- Part of a flat ring motor: it carries 32 magnets under a turning aluminium table and closes their flux behind them.
- Magnets: 2.5 mm thick, 15 mm radially (85 to 100 mm radius), about 16 mm wide, alternating. About 0.6 T leaves each back face.
- Table seat: flat, at z 13.8 mm. Eight M2.5 threads on a 165 mm circle from 22.5°; two 2.5 mm pins on the same circle at 45° and 135°.
- The fixed coil unit's top is at z 8.2; magnets stay at least 0.5 mm above it.
- Neighbours: a fixed ring of 158 mm diameter inside, a scale ring of 206.4 mm bore outside.
- Loads: 320 N pull toward the coils, about 3 N m torque.
- Clean indoor air; 150 a year.

Between seat and coils there are 5.6 mm. Magnets and minimum gap take 3.0, so the yoke can have at most 2.6. I make it 2.3 and give the rest to the running gap.

The flux allows that. Half a magnet sends 0.6 T × 8.1 mm × 15 mm sideways through a section of 2.3 × 21.7 mm, which gives about 1.5 T, or 1.7 T in line with a screw hole. Mild steel S235 still carries that, so no special alloy is needed.

The ring is laser-cut, 159.6 to 203 mm in diameter, and clears the fixed ring inside by 0.8 mm. Its faces are ground, since thickness and flatness go straight into the magnet gap. Nickel, 10 µm, keeps rust from the bond faces.

Eight 2.9 mm holes take the screws. The pin holes are 2.6 mm, and because they are a quarter turn apart, not opposite, the ring with its magnets fits only one way.

The model, in OpenSCAD:

```openscad
// Magnet yoke, table side up. Its magnet face is at z = 0 here, which is z 11.5 in the brief.

$fn = 96;
RING_FN = 360;  // facets of the large circles

BOSS_R = 79;
GROOVE_R = BOSS_R + 0.8;
SCREW = 2.5;  // the usual screw of the stage
YOKE_T = 2.3;
YOKE_IN_R = GROOVE_R;
YOKE_OUT_R = 101.5;
YOKE_SCREW_R = 82.5;
YOKE_SCREWS = 8;
YOKE_PIN_ANGLES = [45, 135];  // not opposite, so that the magnet ring fits one way only
PIN_D = 2.5;
PIN_HOLE_D = PIN_D + 0.1;
CLEAR = [[2, 2.4], [2.5, 2.9], [3, 3.4]];

eps = 0.01;

function angles(count, start = 0) = [for (k = [0 : count - 1]) start + 360 * k / count];

module ring(inner, outer) {
    difference() {
        circle(r = outer, $fn = RING_FN);
        circle(r = inner, $fn = RING_FN);
    }
}

module holes(d, hole_angles) {
    for (a = hole_angles)
        rotate([0, 0, a])
            translate([YOKE_SCREW_R, 0, -eps])
                cylinder(d = d, h = YOKE_T + 2 * eps);
}

module yoke() {
    difference() {
        linear_extrude(height = YOKE_T)
            ring(YOKE_IN_R, YOKE_OUT_R);
        holes(lookup(SCREW, CLEAR), angles(YOKE_SCREWS, 180 / YOKE_SCREWS));
        holes(PIN_HOLE_D, YOKE_PIN_ANGLES);
    }
}

yoke();
```
